The forearm of a 180 kg palletizing robot joins the elbow drive to the wrist pivot, 1,350 mm away. At the elbow it bolts to a Ø240 reducer output with twelve M14 screws on Ø212, clears the reducer's Ø295 case, and carries a servo motor with a 180 mm flange, Ø114.3 spigot and four M12 screws on Ø200 on the far side; at the wrist it grips a Ø53 pressed shaft between fork cheeks 82 mm apart, where a switch 61 mm from the pivot, ahead of it and 15° below level, must lose its target once the arm rises 20° over level. A stop pad of 80 × 55 mm, 12 mm thick, must land on the lower arm when the two close to 42°; where the pad meets it, that arm's front is about 121.5 mm from its centre line, falls back 1.5° toward the far side and begins about 50 mm to the near side. The drive peaks at 9.3 kN·m, cable clamps and a junction box ride on the far side, and 400 are built a year.

Peak torque means 9.3 / 1.35 = 6.9 kN at the wrist. I use a closed box in ductile iron, sand cast on cores with 10 mm walls, that deepens toward the elbow as the moment grows. At 700 mm from the wrist it is 169 × 104 mm and sees about 22 MPa. Stiffness and castability set the wall, not strength.

The elbow end is a Ø334 hub. A 38 mm deck inside it has the motor on one face and the reducer on the other, so both seats are bored in line. The room round the reducer, a little over Ø300, clears its case by about 3 mm.

The nose is Ø114 and 76 mm wide, which leaves 3 mm to each cheek and 4 mm to the switch. A milled notch 14 mm deep takes the target away. The stop lug reaches 77 mm to the near side, and its seat is slanted so that the pad lies flat on the arm. The seat is turned to 42°, and midway across the strip where pad and arm meet it lies 133.5 mm from that arm's centre line. The 12 mm pad then reaches to 121.5 mm, which is where the arm's front is, so it lands at 42°. With the seat at 41.5° and 3 mm farther out, the pad would still be 4 to 5 mm off at 42° and touch only at about 40.7°. Core openings sit near mid-height, where bending stress is low.

CAD program (build123d, mm):

```python
"""Forearm. X runs from the wrist pivot to J3, the elbow; Y is up, and Z runs from the arm's middle plane toward the near side, so UP and DOWN below look to the near and the far side."""

import functools
import math
from collections import namedtuple
from build123d import *

LOWER_ARM_ANGLE = 60
FOREARM = 1350
STOCK = 3
DRAFT = 1.5                           # the castings' walls lean from their partings
BLEND = 6
PITCH = {3: 0.5, 4: 0.7, 5: 0.8, 6: 1, 8: 1.25, 10: 1.5, 12: 1.75, 14: 2, 16: 2}
CLEARANCE = {3: 3.4, 4: 4.5, 5: 5.5, 6: 6.6, 8: 9, 10: 11, 12: 13.5, 14: 15.5, 16: 17.5}
TAP_DRILL = {3: 2.5, 4: 3.3, 5: 4.2, 6: 5, 8: 6.8, 10: 8.5, 12: 10.2, 14: 12, 16: 14}
UP = (0, 0, 1)
DOWN = (0, 0, -1)


def polar(radius, angle, centre=(0, 0)):
    return (centre[0] + radius * math.cos(math.radians(angle)), centre[1] + radius * math.sin(math.radians(angle)))


def around(count, first=0):
    return tuple(first + k * 360 / count for k in range(count))


Pad = namedtuple("Pad", "at out size inner", defaults=(0,))                       # a faced round or (length, width); inner: no metal inside
Seat = namedtuple("Seat", "at out d depth cored lead", defaults=(0, 1))           # a bore, its diameter before this cut, and its lead-in
Groove = namedtuple("Groove", "at out d width")
Holes = namedtuple("Holes", "spots out d depth thread length pitch", defaults=(0, 0, 0))


def face_at(at, out):
    """The plane of a face. Its X is the piece's, or the piece's Y where the face looks along X."""
    across = Vector(0, 1, 0) if abs(out[0]) > 0.5 else Vector(1, 0, 0)
    out = Vector(out).normalized()
    return Plane(at, (across - out * across.dot(out)).normalized(), out)


def circle_of(at, out, pcd, angles):
    return [tuple(face_at(at, out).from_local_coords(polar(pcd / 2, a))) for a in angles]


def beside(at, dx, dy=0):
    return (at[0] + dx, at[1] + dy, at[2])


def corners_of(at, out, length, width):
    return [tuple(face_at(at, out).from_local_coords((i * length / 2, j * width / 2))) for i, j in ((1, 1), (-1, 1), (-1, -1), (1, -1))]


def tapped(spots, out, size, length, pitch=0):
    pitch = pitch or PITCH[size]
    return Holes(spots, out, TAP_DRILL[size] if pitch == PITCH.get(size) else size - pitch, length + math.ceil(2 * pitch), size, length, pitch)


def clear(spots, out, size, depth):
    return Holes(spots, out, CLEARANCE[size], depth)


def outline(points, plane=Plane.XY):
    """A face with corners (x, y), or (x, y, radius) where they are round."""
    ends = []
    for before, here, after in zip([points[-1], *points[:-1]], points, [*points[1:], points[0]]):
        corner = Vector(here[:2])
        if len(here) < 3 or not here[2]:
            ends.append([corner])
            continue
        a, b = (Vector(before[:2]) - corner).normalized(), (Vector(after[:2]) - corner).normalized()
        half = math.acos(a.dot(b)) / 2
        run = here[2] / math.tan(half)
        ends.append([corner + a * run, corner + (a + b).normalized() * (here[2] / math.sin(half) - here[2]), corner + b * run])
    edges = []
    for here, after in zip(ends, [*ends[1:], ends[0]]):
        if len(here) == 3:
            edges.append(Edge.make_three_point_arc(*here))
        if (after[0] - here[-1]).length > 1e-6:
            edges.append(Edge.make_line(here[-1], after[0]))
    face = Face(Wire(edges))
    return plane * (face if face.normal_at().Z > 0 else -face)


def oblong(x0, y0, x1, y1, radius=0, plane=Plane.XY):
    return outline([(x0, y0, radius), (x1, y0, radius), (x1, y1, radius), (x0, y1, radius)], plane)


def level(z):
    return Plane.XY.offset(z)


def spun(profile, place=Location()):
    """A solid of revolution about Z, from corners (radius, z) or (radius, z, fillet)."""
    return place * Solid.revolve(outline(profile, Plane.XZ), 360, Axis.Z)


def boss(at, d, z0, z1, parting, edge=2):
    """A round boss along Z, drafted both ways from the parting."""
    radius = lambda z: d / 2 - abs(z - parting) * math.tan(math.radians(DRAFT))
    waist = [(d / 2, parting)] if z0 < parting < z1 else []
    return spun([(0, z0), (radius(z0), z0, edge), *waist, (radius(z1), z1, edge), (0, z1)], Pos(*at))


def inset(points, by):
    """The corners of an outline, moved inward."""
    around_it = list(zip([points[-1], *points[:-1]], points, [*points[1:], points[0]]))
    hand = math.copysign(1, sum(here[0] * after[1] - after[0] * here[1] for _, here, after in around_it))
    moved = []
    for before, here, after in around_it:
        a, b = (Vector(here[:2]) - Vector(before[:2])).normalized(), (Vector(after[:2]) - Vector(here[:2])).normalized()
        corner = Vector(here[:2]) + Vector(-a.Y - b.Y, a.X + b.X) * (hand * by / (1 + a.dot(b)))
        moved.append((corner.X, corner.Y, *[r - by * hand * math.copysign(1, a.cross(b).Z) for r in here[2:]]))
    return moved


def slab(points, z0, z1, parting, edge=3, draft=DRAFT):
    """A plate along Z with round edges, drafted both ways from the parting."""
    with BuildPart() as plate:
        loft([outline(inset(points, abs(z - parting) * math.tan(math.radians(draft))), level(z)) for z in sorted({z0, parting, z1})], ruled=True)
        if edge:
            fillet([e for f in plate.faces().filter_by(Plane.XY) for e in f.edges() if abs(f.center().Z - parting) > 1e-3], edge)
    return plate.part


def hollow_out(points, top, depth, draft=6, edge=4):
    """The room of a cast pocket; a negative depth opens toward -Z."""
    mouth = top + math.copysign(1, depth)
    return slab(points, *sorted((mouth, top - depth)), mouth, edge, draft)


def blend(casting, radius=BLEND):
    """Rounds the inside corners that the last feature left."""
    fillet(casting.edges(Select.NEW), radius)


def evenly(rows, count):
    """Rows at even steps, on curves that pass through the given ones and never overshoot them."""
    steps = [math.hypot(b[0] - a[0], 2 * max(abs(v - u) for u, v in zip(a[1:], b[1:]))) for a, b in zip(rows, rows[1:])]
    rates = [[(v - u) / h for u, v in zip(a, b)] for a, b, h in zip(rows, rows[1:], steps)]
    slopes = [rates[0], *([2 * p * q / (p + q) if p * q > 0 else 0 for p, q in zip(a, b)] for a, b in zip(rates, rates[1:])), rates[-1]]
    for i in range(count):
        s, k = i * sum(steps) / (count - 1), 0
        while k < len(steps) - 1 and s > steps[k]:
            s, k = s - steps[k], k + 1
        t, h = s / steps[k], steps[k]
        yield [(1 + 2 * t) * (1 - t) ** 2 * a + t * (1 - t) ** 2 * h * p + t * t * (3 - 2 * t) * b + t * t * (t - 1) * h * q
               for a, b, p, q in zip(rows[k], rows[k + 1], slopes[k], slopes[k + 1])]


def cutters(feature):
    """What a machined feature takes away."""
    if isinstance(feature, Holes):
        r, major = feature.d / 2, feature.thread / 2
        mouth = [(major, STOCK), (major, -feature.length), (r, -feature.length)] if major else [(r, STOCK)]
        profile = [(0, STOCK), *mouth, (r, -feature.depth), (0, -feature.depth - 0.6 * r)]
        return [spun(profile, face_at(spot, feature.out).location) for spot in feature.spots]
    plane = face_at(feature.at, feature.out)
    if isinstance(feature, Groove):
        return [Solid.make_cylinder(feature.d / 2, feature.width, plane.offset(-feature.width / 2))]
    if isinstance(feature, Seat):
        r, lead = feature.d / 2, feature.lead
        mouth = [(r + lead, STOCK + 0.5), (r + lead, 0), (r, -lead)] if lead else [(r, STOCK + 0.5)]
        return [spun([(0, mouth[0][1]), *mouth, (r, -feature.depth), (0, -feature.depth)], plane.location)]
    if isinstance(feature.size, tuple):
        length, width = feature.size
        return [Solid.extrude(oblong(-length / 2, -width / 2, length / 2, width / 2, 10, plane), plane.z_dir * 3 * STOCK)]
    return [spun([(feature.inner / 2, 0), (feature.size / 2, 0), (feature.size / 2, 3 * STOCK), (feature.inner / 2, 3 * STOCK)], plane.location)]


def machine(*features):
    """Cuts faces, seats and holes from the piece that is being built."""
    for feature in features:
        add(cutters(feature), mode=Mode.SUBTRACT)


Reducer = namedtuple("Reducer", "carrier body spigot flange z_flange z_seat z_end bore sun planet case_pcd case_screws case_m carrier_pcd carrier_screws carrier_m ratio")
BETWEEN_MOTOR_SCREWS = tuple(a + b for a in around(4) for b in (-15, 0, 15))
J3_GEARS = Reducer(240, 255, 255, 295, 40, 70, 110, 62, 40, 68, 276, around(24, 7.5), 10, 212, BETWEEN_MOTOR_SCREWS, 14, 153)
Motor = namedtuple("Motor", "frame flange body rear cap_d length spigot pcd m shaft_d shaft key stator rotor tip_m")
BIG_MOTOR = Motor(180, 18, 225, 258, 100, 295, 114.3, 200, 12, 35, 79, 10, 160, 98, 12)
J3_MOTOR_TURN = -20
MOTOR_SCREWS = around(4, 45)
PLUG_M, PLUG_PITCH, PLUG_LENGTH = 12, 1.5, 10   # grease plugs, DIN 906
GREASE_RECESS = (160, 4)


def plug_hole(spots, out, depth):
    return Holes(spots, out, PLUG_M - PLUG_PITCH, depth, PLUG_M, PLUG_LENGTH + 4, PLUG_PITCH)


def earth_hole(at, out):
    """For the screw of a link's own earth lead."""
    return tapped([at], out, 6, 12)


GAUGE_D = 8                           # to set an encoder's zero, a gauge pin is slid through two reamed holes, one on each side of the joint
MotorSeat = namedtuple("MotorSeat", "pad spigot seal datum")
GreaseWay = namedtuple("GreaseWay", "recess riser port")


def core_pin(at, d, z0, z1):
    return spun([(0, z0), (d / 2, z0), (d / 2, z1), (0, z1)], Pos(*at))


INPUT_SEAL_DEPTH = 28
INPUT_SEAL = (55, 80, 8)
CLAMP_PITCH = 56


def motor_seat(at, out, wall):
    """Face, spigot and seal seat of a large motor that feeds its reducer directly, and the bore that is cut with the reducer's seat and centres them."""
    under = lambda depth: tuple(Vector(at) - Vector(out) * depth)
    return MotorSeat(Pad(at, out, 266, 100), Seat(at, out, BIG_MOTOR.spigot, 5, 64), Seat(under(5), out, INPUT_SEAL[1], INPUT_SEAL_DEPTH - 5, 64),
                     Seat(under(wall), tuple(-Vector(out)), 70, wall - INPUT_SEAL_DEPTH + 1, 64))


def grease_way(at, out, rim, angle, depth):
    """The port on a reducer's carrier side: a recess in its seat, inside the O-ring, a riser, and a plugged hole from the rim, so deep under the seat"""
    seat, riser_r = face_at(at, out), GREASE_RECESS[0] / 2 - 8
    spot = lambda r, z: tuple(seat.from_local_coords((*polar(r, angle), z)))
    return GreaseWay(Seat(at, out, *GREASE_RECESS, 64, 0), Holes([spot(riser_r, -GREASE_RECESS[1])], out, 8, depth - GREASE_RECESS[1]),
                     plug_hole([spot(rim, -depth)], tuple(Vector(spot(1, 0)) - Vector(at)), rim - riser_r + 5))


J3_W = -32
J3_GAUGE_R = 186
FOREARM_PARTING, FOREARM_WALL = -15, 10
FOREARM_ROWS = [(10, -53, 54, -35, 35), (120, -50, 64, -37, 35), (300, -37, 86, -48, 33), (500, -30, 112, -65, 28), (700, -32, 137, -82, 22), (900, -49, 155, -97, 16),
                (1000, -67, 161, -103, 13), (1100, -91, 164, -108, 10), (1200, -121, 165, -111, 6), (1320, -158, 162, -112, 3)]
FOREARM_ROOM = (60, 1290)             # hollow from and to
NOSE_D = 114
NOSE_HALF = 38
NOSE_SEAT_D = 53
HUB_D, HUB_W, J3_MOTOR_W = 334, (-122, 18), -70
ACCESS_AT, ACCESS, ACCESS_SCREWS = (988, 40, 20), (134, 74), (114, 54)
LUG_X, LUG_TOP, STOP_LUG_W, LUG_ANGLE = (1086, 1156), 46, 77, 42
J3_BUFFER_SCREWS = [(-24, -19), (24, -19)]
LUG_SEAT = polar(132, LUG_ANGLE + 90, polar(186, LUG_ANGLE + 180, (FOREARM, 0)))   # puts the face of the 12 mm pad on the lower arm's front when the two close to LUG_ANGLE
J3_BUFFER_FACE = Location((*LUG_SEAT, 4), (0, 0, LUG_ANGLE)) * Rot(90 - DRAFT, 0, 0) * Pos(0, 43.5)
STOP_LUG = [*[(x, LUG_SEAT[1] + (x - LUG_SEAT[0]) * math.tan(math.radians(LUG_ANGLE)), 5) for x in LUG_X], *[(x, LUG_TOP, 5) for x in LUG_X[::-1]]]
LUG_PLINTH, PLINTH_W = inset(STOP_LUG, -7), 14
FOREARM_CORE_HOLES, FOREARM_CORE_HOLE_D = ((330, 26, -48), (680, 50, -78)), 44   # shut by plugs
JUNCTION_AT = (1145, 70, -126)        # seats of the harness on the far side
FOREARM_CLAMPS = [(820, 50, -100), (500, 40, -75)]
JUNCTION_SCREWS, EARTH_BESIDE, JUNCTION_PAD = 76, (-72, -18), (-18, 128)   # a box's pad: its shift and length
HUB = (FOREARM, 0)
NOSE_PADS = [Pad((0, 0, k * NOSE_HALF), (0, 0, k), 84, 40) for k in (1, -1)]
NOSE_BORE = Seat(NOSE_PADS[0].at, UP, NOSE_SEAT_D, 2 * NOSE_HALF + 1, NOSE_SEAT_D - 2 * STOCK)
J3_PAD, J3_SEAT, J3_MOTOR_SEAT = Pad((*HUB, J3_W + 5), UP, 266, 226), Seat((*HUB, J3_W + 5), UP, J3_GEARS.carrier, 5, 62), motor_seat((*HUB, J3_MOTOR_W), DOWN, J3_W - J3_MOTOR_W)
ACCESS_PAD, FOREARM_PADS = Pad(ACCESS_AT, UP, (ACCESS[0] + 14, ACCESS[1] + 14)), [Pad(beside(JUNCTION_AT, JUNCTION_PAD[0]), DOWN, (JUNCTION_PAD[1] + 6, 66)), *[Pad(at, DOWN, (40, 88)) for at in FOREARM_CLAMPS]]
J3_CARRIER_HOLES = clear(circle_of((*HUB, J3_MOTOR_W), DOWN, J3_GEARS.carrier_pcd, [a - J3_MOTOR_TURN for a in J3_GEARS.carrier_screws]), DOWN, J3_GEARS.carrier_m, J3_W - J3_MOTOR_W + 1)
J3_MOTOR_HOLES = tapped(circle_of((*HUB, J3_MOTOR_W), DOWN, BIG_MOTOR.pcd, [a - J3_MOTOR_TURN for a in MOTOR_SCREWS]), DOWN, BIG_MOTOR.m, 20)
ACCESS_HOLES = tapped(corners_of(ACCESS_AT, UP, *ACCESS_SCREWS), UP, 5, 11)
JUNCTION_HOLES, FOREARM_EARTH = tapped(circle_of(JUNCTION_AT, DOWN, JUNCTION_SCREWS, (0, 180)), DOWN, 5, 10), earth_hole(beside(JUNCTION_AT, *EARTH_BESIDE), DOWN)
FOREARM_CLAMP_HOLES = tapped([p for at in FOREARM_CLAMPS for p in circle_of(at, DOWN, CLAMP_PITCH, (90, 270))], DOWN, 5, 10)
J3_BUFFER_HOLES = tapped([tuple((J3_BUFFER_FACE * Pos(*at)).position) for at in J3_BUFFER_SCREWS], tuple(Plane(J3_BUFFER_FACE).z_dir), 6, 11)
J3_GREASE = grease_way((*HUB, J3_W), UP, HUB_D / 2 - 1, -50, 18)
SWITCH_ANGLE, SWITCH_TRIP = 195, 20
NOTCH_D, NOTCH_DEPTH, NOTCH_LENGTH, NOTCH_BEYOND_TRIP = 40, 14, 56, 10
NOTCH_AT = polar((NOSE_D + NOTCH_D) / 2 - NOTCH_DEPTH, SWITCH_ANGLE + SWITCH_TRIP + NOTCH_BEYOND_TRIP)
NOSE_NOTCH = Seat((*NOTCH_AT, NOSE_HALF), UP, NOTCH_D, NOTCH_LENGTH, 0, 0)
FOREARM_HOLES = [J3_CARRIER_HOLES, J3_MOTOR_HOLES, ACCESS_HOLES, JUNCTION_HOLES, FOREARM_EARTH, FOREARM_CLAMP_HOLES, J3_BUFFER_HOLES, J3_GREASE.port, J3_GREASE.riser]
EAR_ANGLE, EAR_W = 180 + LOWER_ARM_ANGLE, (-28, -2)   # of the J3 gauge hole
FOREARM_GAUGE = Holes([(*polar(J3_GAUGE_R, EAR_ANGLE, HUB), EAR_W[0])], DOWN, GAUGE_D, EAR_W[1] - EAR_W[0] + 1)


def forearm_section(along, under, top, far, near, wall=0):
    lean = lambda w: abs(w - FOREARM_PARTING) * math.tan(math.radians(DRAFT))
    under, top, far, near, r = under + wall, top - wall, far + wall, near - wall, 9 - wall / 2
    return outline([(top, FOREARM_PARTING), (top - lean(near), near, r), (under + lean(near), near, r), (under, FOREARM_PARTING), (under + lean(far), far, r), (top - lean(far), far, r)], Plane.YZ.offset(along))


@functools.cache
def forearm_skin():
    x, y, w = ACCESS_AT
    with BuildPart() as arm:
        loft([forearm_section(*row) for row in evenly(FOREARM_ROWS, 24)])
        add(boss((0, 0), NOSE_D, 2 - NOSE_HALF, NOSE_HALF - 2, FOREARM_PARTING, 3))
        blend(arm)
        add(boss((0, 0), 80, -NOSE_HALF - STOCK, NOSE_HALF + STOCK, FOREARM_PARTING, 1))
        add(boss(HUB, HUB_D, *HUB_W, FOREARM_PARTING, 4))
        extrude(oblong(x - ACCESS[0] / 2 - 3, y - ACCESS[1] / 2 - 3, x + ACCESS[0] / 2 + 3, y + ACCESS[1] / 2 + 3, 8, level(8)), w + STOCK - 8, taper=3)
        blend(arm)
        add(hollow_out(LUG_PLINTH, 3, 3 - PLINTH_W, DRAFT, 1.5))
        add(hollow_out(STOP_LUG, 5, 5 - STOP_LUG_W, DRAFT, 3))
        blend(arm, BLEND / 2)
        add(hollow_out([(1101, -23, 4), (1143, 14, 4), (1143, 33, 4), (1101, 33, 4)], STOP_LUG_W, 43, 3, 1.5), mode=Mode.SUBTRACT)
        add(slab([(*polar(r, EAR_ANGLE + turn, HUB), *round_) for r, turn, *round_ in ((160, -14), (J3_GAUGE_R + 13, -4, 8), (J3_GAUGE_R + 13, 4, 8), (160, 12))], *EAR_W, FOREARM_PARTING, 2))
        for (x, y, w), half in ((FOREARM_PADS[0].at, (JUNCTION_PAD[1] / 2, 30)), *[(at, (15, 39)) for at in FOREARM_CLAMPS]):
            extrude(oblong(x - half[0], y - half[1], x + half[0], y + half[1], 8, level(w + 23)), -23 - STOCK, taper=3)
    return arm.part


@functools.cache
def forearm_rooms():
    rows = [row for row in evenly(FOREARM_ROWS, 24) if FOREARM_ROOM[0] < row[0] < FOREARM_ROOM[1]]
    x, y, _ = ACCESS_AT
    with BuildPart() as box:
        loft([forearm_section(*row, wall=FOREARM_WALL) for row in rows])
        add(core_pin(HUB, HUB_D - 6, *HUB_W), mode=Mode.SUBTRACT)
        extrude(oblong(x - 46, y - 22, x + 46, y + 22, 12, level(-10)), 45)
        for at in FOREARM_CORE_HOLES:
            add(core_pin(at[:2], FOREARM_CORE_HOLE_D, -95, -20))
    r = J3_GEARS.carrier / 2 - STOCK
    hub = spun([(0, HUB_W[0] - 10), (148, HUB_W[0] - 10), (144, J3_MOTOR_W + 3, 6), (134, J3_MOTOR_W + 3), (130, J3_MOTOR_W - STOCK), (32, J3_MOTOR_W - STOCK), (32, J3_W + STOCK), (r, J3_W + STOCK),
                (r, J3_W + 5 + STOCK), (129, J3_W + 5 + STOCK), (134, J3_W, 3), (150, J3_W, 6), (151, HUB_W[1] + 10), (0, HUB_W[1] + 10)], Pos(*HUB))
    return box.part, hub, core_pin((0, 0), NOSE_BORE.cored, -50, 50)


@functools.cache
def forearm_casting():
    with BuildPart() as arm:
        add(forearm_skin())
        for room in forearm_rooms():
            add(room, mode=Mode.SUBTRACT)
    return arm.part


with BuildPart() as arm:
    add(forearm_casting())
    machine(*NOSE_PADS, NOSE_BORE, NOSE_NOTCH, J3_PAD, J3_SEAT, J3_GREASE.recess, *J3_MOTOR_SEAT, ACCESS_PAD, *FOREARM_PADS, *FOREARM_HOLES, FOREARM_GAUGE)

result = arm.part
```
